Please design the deck that carries a drone's battery. With y running to the rear from the line between the front motors, it rests on eight M3-tapped posts at (±15.25, -32), (±14.8, 9.3), (±16.4, 76.4) and (±15.25, 134).

The battery weighs 0.61 kg, is 58 mm wide and lies from y = -1.5 to 137, on a rubber pad that reaches from 16 to 126. In the hardest climb it presses down with 47 N. Two straps, 18 mm wide, go round battery and deck at y = 35.5 and 105, and must not wander far. The power lead comes up from below near y = -3.

Pilots also fix a 0.2 kg action camera ahead of the battery, by the front screws or by a strap. For it the battery slides 15 mm back in its straps, and the power lead leaves by the frame's open side instead. The nose camera tilts underneath, on the centreline at y = -22.5. Mass counts, and the craft flies outdoors. Yearly need: 2,000.

The battery's 47 N is spread along the deck, so thin plate will do. I take 2 mm 6061-T6, routed in one set-up, tumbled and anodised.

Two windows of 26 x 48 mm under the battery save mass and leave a rail 5.75 mm wide on each side. The longest span between posts is 67 mm and carries at most 47 x 67/110 = 29 N. Its bending moment is 29 x 67/8 = 243 N mm on two rails with 7.5 mm³ of section modulus together, which gives 32 MPa.

The sides draw in to 37.5 mm between the posts and swell to 40 to 42 mm round the screws. The straps lie in these waists, and the swellings limit how far they can slide.

With square edges, vibration could saw through a strap or the power lead's insulation. So all edges, those of the openings too, are rounded by 0.3 mm on both faces; tumbling before anodising does it.

A 26 x 15 mm opening at y = -3 passes the power lead. Two 10.5 x 3 mm slots ahead of it take an action camera's strap. The nose is notched back to y = -24 above the tilting camera.

CAD program (FreeCAD, mm):

```python
"""Top plate."""

import math
import FreeCAD as App
import Part
from FreeCAD import Vector

FRONT_X, REAR_X, ROW = 148, 126, 186
FRONT_SWEEP, REAR_SWEEP = -4, 45  # heading of the right arms, from root to motor
M3_CLEAR = 3.2
TOP_T = 2
FRONT_SCREWS, REAR_SCREWS = (116, 133.5), (138, 155)  # outer and inner screw, from the motor
POST_X, NOSE_Y, TAIL_Y, EAR_R = 15.25, -32, 134, 4.8
TOP_HALF = 18.75
EDGE_R = 0.3  # tumbled, so that no edge cuts a strap or the power lead


def polar(radius, angle, about=(0, 0)):
    return about[0] + radius * math.cos(math.radians(angle)), about[1] + radius * math.sin(math.radians(angle))


def both_sides(*points):
    return [(side * x, y) for x, y in points for side in (-1, 1)]


FRONT_INNER = polar(-FRONT_SCREWS[1], FRONT_SWEEP, (FRONT_X, 0))
REAR_INNER = polar(-REAR_SCREWS[1], REAR_SWEEP, (REAR_X, ROW))
LONG_POSTS = both_sides((POST_X, NOSE_Y), (POST_X, TAIL_Y))
SHORT_POSTS = both_sides(FRONT_INNER, REAR_INNER)


def outline(circles):
    """The face inside a belt that runs anticlockwise round circles (x, y, radius); a negative radius is a hollow."""
    normals, edges = [], []
    for (x0, y0, r0), (x1, y1, r1) in zip(circles, circles[1:] + circles[:1]):
        normals.append(math.degrees(math.atan2(y1 - y0, x1 - x0) - math.acos((r0 - r1) / math.hypot(x1 - x0, y1 - y0))))
    for k, (x, y, r) in enumerate(circles):
        come, go, (*centre, next_r) = normals[k - 1], normals[k], circles[(k + 1) % len(circles)]
        turn = (go - come) % 360 if r > 0 else -((come - go) % 360)
        start, middle, end = (Vector(*polar(r, come + turn * f, (x, y)), 0) for f in (0, 0.5, 1))
        edges.append(Part.Arc(start, middle, end).toShape())
        edges.append(Part.LineSegment(end, Vector(*polar(next_r, go, centre), 0)).toShape())
    return Part.Face(Part.Wire(edges))


def symmetric(right):
    """An outline from its right half, listed from front to rear."""
    return outline(right + [(-x, y, r) for x, y, r in reversed(right) if x])


def rounded_rectangle(width, height, radius, y):
    """A rectangle with round corners, centred on (0, y)."""
    dx, dy = width / 2 - radius, height / 2 - radius
    return symmetric([(dx, y - dy, radius), (dx, y + dy, radius)])


def slot(length, width, x, y):
    """A slot along y, centred on (x, y), with its overall length."""
    reach = (length - width) / 2
    return outline([(x, y - reach, width / 2), (x, y + reach, width / 2)])


def waist(y):
    return TOP_HALF + 10, y, -10


edge = [(0, NOSE_Y + 3, -5), (POST_X, NOSE_Y, EAR_R), waist(-23), waist(-1), (*FRONT_INNER, 6.2), waist(18),
        waist(66), (*REAR_INNER, EAR_R), waist(87), waist(126), (POST_X, TAIL_Y, EAR_R), (0, TAIL_Y + 22, -20)]
plate = symmetric(edge).extrude(Vector(0, 0, TOP_T))

openings = [rounded_rectangle(26, 48, 5, y) for y in (45, 105)]  # under the pack
openings.append(rounded_rectangle(26, 15, 4, -3))  # way for the power lead
openings += [slot(10.5, 3, x, y) for x, y in both_sides((10, -18))]  # for an action camera's strap
cuts = [opening.extrude(Vector(0, 0, TOP_T)) for opening in openings]
cuts += [Part.makeCylinder(M3_CLEAR / 2, TOP_T, Vector(x, y, 0)) for x, y in LONG_POSTS + SHORT_POSTS]
plate = plate.cut(cuts)

for z in (0, TOP_T):  # underside and top
    plate = plate.makeFillet(EDGE_R, [e for e in plate.Edges if abs(e.CenterOfMass.z - z) < 0.001])

result = plate
Part.show(result)
```
